- A still tube through a turning table, so that cables in the middle never touch a moving wall.
- Datum: the table's front face, z inward. Fixtures lie on that face and turn, so the tube must stay below it.
- A 45 mm lip seal turns round the tube at z 1 to 8, at up to 100 rpm. The tube is pushed through it from the front, rear end first.
- Rear support: a 45 pilot from z 31.5 to a seat at z 38, with an O-ring; eight 3.4 holes on a 40 circle for M3 screws from behind. Its bore is 35.
- The table's bore round the tube is 46.5.
- Water and dust at the front, bare hands and cables inside.
- 400 a year.

The front end is wet and can't be painted, because a seal runs there. That calls for a stainless steel that hardens: 420, turned from tube, with the seal track induction hardened to 50 HRC and the outside ground to 44.98.

It is 37.5 long, from the seat to 0.5 under the table's face. The bore is 35, flush with the support behind, so cables meet no step. That leaves a 5 mm wall, just enough for M3 threads 6 deep in the rear face with 1 mm of steel on either side, though less at the very end.

Since the rear end goes through the seal first, it carries a 30° ramp, 0.5 high, that spreads the lip instead of cutting it. The front edges are broken 0.4 where cables pass.

CAD program (build123d, mm):

```python
"""Centre sleeve. Stands still inside the turning flange, so that nothing rubs on the cables in the bore.

Origin on its front end, 0.5 behind the table's face, z inward. Names that end in _Y count from the housing's face, 7 behind the table's.
"""

import math
from build123d import *

EDGE = 0.4  # edge break, and the mouth of a hole
PILOT_PLAY = 0.02
SEAL_RAMP = 30  # degrees: each shaft enters its lip seal from the air side, over a polished ramp at its inner end
PITCH = {3: 0.5, 4: 0.7, 5: 0.8, 6: 1.0, 8: 1.25}  # ISO metric coarse
TAP_DRILL = {3: 2.5, 4: 3.3, 5: 4.2, 6: 5.0, 8: 6.8}
INNER_SEAL = (45, 55, 7)
FLANGE_PROUD = 7
BORE = 35
SEAM_Y = 31
SLEEVE_SUNK, SLEEVE_RAMP = 0.5, 0.5  # the still sleeve ends under the flange's face, clear of any fixture
SLEEVE_Y = SLEEVE_SUNK - FLANGE_PROUD
SLEEVE_D, SLEEVE_LENGTH = INNER_SEAL[0], SEAM_Y - SLEEVE_Y
SLEEVE_CIRCLE, SLEEVE_SCREWS, SLEEVE_SCREW, SLEEVE_THREAD_DEPTH = 40, 8, (3, 35), 6


def tan(degrees):
    return math.tan(math.radians(degrees))


def corners(outline):
    """An outline of (diameter, z) or (diameter, z, chamfer) as plain (diameter, z) points."""
    points = []
    for k, (d, z, *cut) in enumerate(outline):
        for other in (outline[k - 1], outline[(k + 1) % len(outline)]) if cut else ():
            share = cut[0] / math.hypot((other[0] - d) / 2, other[1] - z)
            points.append((d + (other[0] - d) * share, z + (other[1] - z) * share))
        if not cut:
            points.append((d, z))
    return points


def half_section(outline, plane=Plane.XZ):
    """The sketch that is revolved into a turned shape."""
    with BuildSketch(plane) as sketch:
        with BuildLine():
            Polyline(*[(d / 2, z) for d, z in corners(outline)], close=True)
        make_face()
    return sketch.sketch


def seal_ramp(diameter, end, rise, way):
    """The two points of a shaft's lead-in for a lip seal, in the order of rising z; way is 1 at the upper end, -1 at the lower."""
    return [(diameter, end - way * rise / tan(SEAL_RAMP)), (diameter - 2 * rise, end)][::way]


def circle_points(diameter, count, start=0):
    turns = [math.radians(start + 360 * k / count) for k in range(count)]
    return [(diameter / 2 * math.cos(a), diameter / 2 * math.sin(a)) for a in turns]


def drilled_depth(size, thread_depth):
    return thread_depth + 2 * PITCH[size]


def plain_hole(diameter, depth, mouth=EDGE):
    CounterSinkHole(diameter / 2, diameter / 2 + mouth, depth, counter_sink_angle=90)


def tapped_hole(size, depth, drilled=None, mouth=EDGE):
    plain_hole(size, depth, mouth)
    Hole(TAP_DRILL[size] / 2, drilled or drilled_depth(size, depth))


SLEEVE_POINTS = circle_points(SLEEVE_CIRCLE, SLEEVE_SCREWS)
SLEEVE_OUTSIDE = [(SLEEVE_D - PILOT_PLAY, 0, EDGE), *seal_ramp(SLEEVE_D - PILOT_PLAY, SLEEVE_LENGTH, SLEEVE_RAMP, 1)]
SLEEVE_INSIDE = [(BORE, SLEEVE_LENGTH, EDGE / 2), (BORE, 0, EDGE)]

with BuildPart() as sleeve:
    revolve(half_section(SLEEVE_OUTSIDE + SLEEVE_INSIDE), Axis.Z)
    with Locations((0, 0, SLEEVE_LENGTH)), Locations(*SLEEVE_POINTS):
        tapped_hole(SLEEVE_SCREW[0], SLEEVE_THREAD_DEPTH, mouth=EDGE / 2)

result = sleeve.part
```
